A 7 g camera hangs under a quadcopter and comes off by hand, and this is the rear part of its housing, 300,000 a year. Down from the belly's face and along from the rear claws' middle, two pairs of claws 5 mm long stand at 0 and 21 mm ahead, 10.8 mm apart inside, with lips 1.4 mm down at the rear and 1.6 mm at the front and pockets out to 6.8 and 7.0 mm, and a sprung pawl with a square face 3.2 mm behind reaches 1.65 mm down. At each claw's middle a pip on the belly, 4.55 mm to the side, reaches 0.42 mm down at the rear and 0.21 mm at the front. A nose piece of 25.6 x 20 mm with corner radii of 8.8 mm closes the front 24.5 mm ahead, centred 13.5 mm down, with screws 8.6 mm either side and 10.2 mm down; inside go a 22.6 x 28 x 0.8 mm board with corner radii of 2.2 mm, underside 13.7 mm down, a microSD card reached from the rear, 14.4 mm down, and a thin lead of three wires that leaves on the left, as seen looking ahead, 19.7 to 22.7 mm ahead and 16.3 mm down.

The claws narrow toward the rear, so the case slides in rearward on two rails that taper by 0.55 degrees a side: loose at first, snug at the end, where the pips press them down on the lips. Lead-ins at their rear ends find the claws, and blocks at the front stop the travel. A cross wall between the rails passes under the pawl, which then drops 0.8 mm in front of it and locks the camera.

ABS keeps the rails' size better than a plastic that shrinks more. The sleeve is 29.5 mm long with 0.9 mm walls and is moulded along its length, with 1 degree of draft outside. A slide forms the channel between the rails.

The board fills the width and slides between ledges and ribs with 0.2 mm above and below at their front, which their draft closes to 0.06 mm at the board's rear end. Bosses beside the mouth take the nose's screws. The card's slot is 11.6 x 1.2 mm with bevelled edges. A notch at the mouth lets the lead be laid in before the nose closes it.

The model, in CadQuery:

```python
"""Camera case. x runs to the left, y to the rear from the rear claws' middle, and z up, with the belly's face at z = 50."""

import math
import cadquery as cq

DRAFT = 0.6
PILOT_D = 1.1
BOSS_D = 3.2
WALL = 0.9
PILOT_DEPTH = 4.8
CLAWS_Y = (-21, 0)
CLAW_L = 5
CATCH_Y = (3.3, 4.5)
CATCH_Z = 49.15
CAMERA, CAMERA_Z, CAMERA_Y, CAMERA_CORNER, CAMERA_EDGE = (25.6, 20), 36.5, (-24.5, 5), 8.8, 3
REVEAL = (0.7, 0.35)  # the groove between nose and case: its width and depth
CAMERA_SCREWS = ((8.6, 39.8), (-8.6, 39.8))
RAIL_X, RAIL_Z, RAIL_TAPER, RAIL_LEAD = (3.9, 5.2, 7), (48.35, 49.85), 0.55, (0.9, 2, 0.4)  # web and flange at the mouth, and the lead-in across, along and up
GUIDE_L = 14
GUIDE_GAP = 0.2
CAMERA_BOARD = (22.6, 28, 0.8)
CAMERA_BOARD_AT = (0, -10, 36.3)
CARD = (11, 15, 0.8)
CARD_SOCKET = (12, 11.4, 1.4)
CARD_Z = CAMERA_BOARD_AT[2] - CARD_SOCKET[2] / 2
LEAD_Z = 33.7
LEAD_NOTCH = (5.6, 1.8)


def block(x, y, z, draft=0):
    """A block between two values each of x, y and z, at size at its first y, that widens toward the second by its draft."""
    grow = abs(y[1] - y[0]) * math.tan(math.radians(draft))
    return (
        cq.Workplane("XZ", origin=(sum(x) / 2, y[1], sum(z) / 2))
        .rect(abs(x[1] - x[0]) + 2 * grow, abs(z[1] - z[0]) + 2 * grow)
        .extrude(y[1] - y[0], taper=draft)
    )


def about(middle, size):
    return middle - size / 2, middle + size / 2


def rail_loss(y):
    """How far the faces of the camera's rails have drawn in at y."""
    return (y - CAMERA_Y[0]) * math.tan(math.radians(RAIL_TAPER))


def case_outline(inset):
    """The case's rounded outline at its mouth."""
    outline = cq.Sketch().rect(CAMERA[0] - 2 * inset, CAMERA[1] - 2 * inset).vertices().fillet(CAMERA_CORNER - inset)
    return cq.Workplane("XZ", origin=(0, CAMERA_Y[0], CAMERA_Z)).placeSketch(outline)


def case_body(inset):
    body = case_outline(inset).extrude(CAMERA_Y[0] - CAMERA_Y[1] + inset, taper=1)
    return body.faces(">Y").edges().fillet(CAMERA_EDGE - inset)


def case_notch():
    """The lead's way out, open toward the nose."""
    end = CAMERA_Y[0] + LEAD_NOTCH[0]
    return block(about(CAMERA[0] / 2, 5), (end, CAMERA_Y[0] - 0.1), about(LEAD_Z, LEAD_NOTCH[1]), 1)


def case_room():
    """The space inside, around the screw bosses, and the ledges and ribs that the board slides between."""
    mouth, tail = CAMERA_Y
    room = case_body(WALL)
    near = BOSS_D - 0.5
    far = near + 2 * (tail - mouth) * math.tan(math.radians(DRAFT))
    for x, z in CAMERA_SCREWS:
        run, angle = math.hypot(0.6 * x, 1.6), math.degrees(math.atan2(1.6, 0.6 * x))
        boss = (
            cq.Workplane("XZ", origin=(1.3 * x, mouth, z + 0.8))
            .slot2D(run + near, near, angle)
            .workplane(offset=mouth - tail)
            .slot2D(run + far, far, angle)
            .loft(ruled=True)
        )
        ledge_top = CAMERA_BOARD_AT[2] - GUIDE_GAP
        rib_foot = CAMERA_BOARD_AT[2] + CAMERA_BOARD[2] + GUIDE_GAP
        ledge_x = math.copysign((CAMERA[0] - 2) / 2, x)
        ledge = block(about(ledge_x, 5), (tail - GUIDE_L, tail), (ledge_top - WALL, ledge_top), DRAFT)
        rib = block(about(x, WALL), (tail - GUIDE_L, tail), (rib_foot, rib_foot + 2), DRAFT)
        room = room.cut(boss.union(rib)).cut(ledge)
    return room


def make_camera_case():
    mouth, tail = CAMERA_Y
    groove = (
        cq.Workplane("XZ", origin=(0, mouth, CAMERA_Z))
        .rect(2 * CAMERA[0], 2 * CAMERA[1])
        .extrude(-REVEAL[0])
        .cut(case_outline(REVEAL[1]).extrude(-REVEAL[0]))
    )
    case = case_body(0).cut(groove)

    foot, end = CAMERA_Z + 7, CATCH_Y[1]
    for side in (1, -1):  # tapered rails that slide into the belly's claws, with a lead-in at the rear
        sections = []
        for y, inward, up in ((mouth, 0, 0), (end - RAIL_LEAD[1], 0, 0), (end, RAIL_LEAD[0], RAIL_LEAD[2])):
            loss = rail_loss(y)
            inner, web, edge = RAIL_X[0] - inward, RAIL_X[1] - loss - inward, RAIL_X[2] - loss - inward
            under, top = RAIL_Z[0] + loss + up, RAIL_Z[1] - loss
            corners = [(inner - 0.1, foot), (web, foot), (web, under), (edge, under), (edge, top), (inner, top)]
            sections.append(cq.Wire.makePolygon([cq.Vector(side * x, y, z) for x, z in corners], close=True))
        case = case.union(cq.Workplane(obj=cq.Solid.makeLoft(sections, True)))
        stop = block(
            (side * RAIL_X[0] + side, side * (RAIL_X[2] - 0.1)),
            (mouth, CLAWS_Y[0] - CLAW_L / 2 - 0.05),
            (foot, RAIL_Z[0] + 0.3),
        )
        case = case.union(stop)  # the stop, which also bars the wrong way round
    case = case.union(block(about(0, 2 * RAIL_X[0] - 0.2), CATCH_Y, (foot, CATCH_Z)))

    pilots = (
        cq.Workplane("XZ", origin=(0, mouth, 0))
        .pushPoints(CAMERA_SCREWS)
        .circle(PILOT_D / 2)
        .extrude(-PILOT_DEPTH - 1)
    )
    case = case.cut(case_room()).cut(pilots).cut(case_notch())

    card_x, card_z = about(0, CARD[0] + 0.6), about(CARD_Z, CARD[2] + 0.4)
    case = case.cut(block(card_x, (tail - 2, tail - 0.4), card_z))
    return case.cut(block(card_x, (tail - 0.4, tail + 1), card_z, 45))


result = make_camera_case()
```
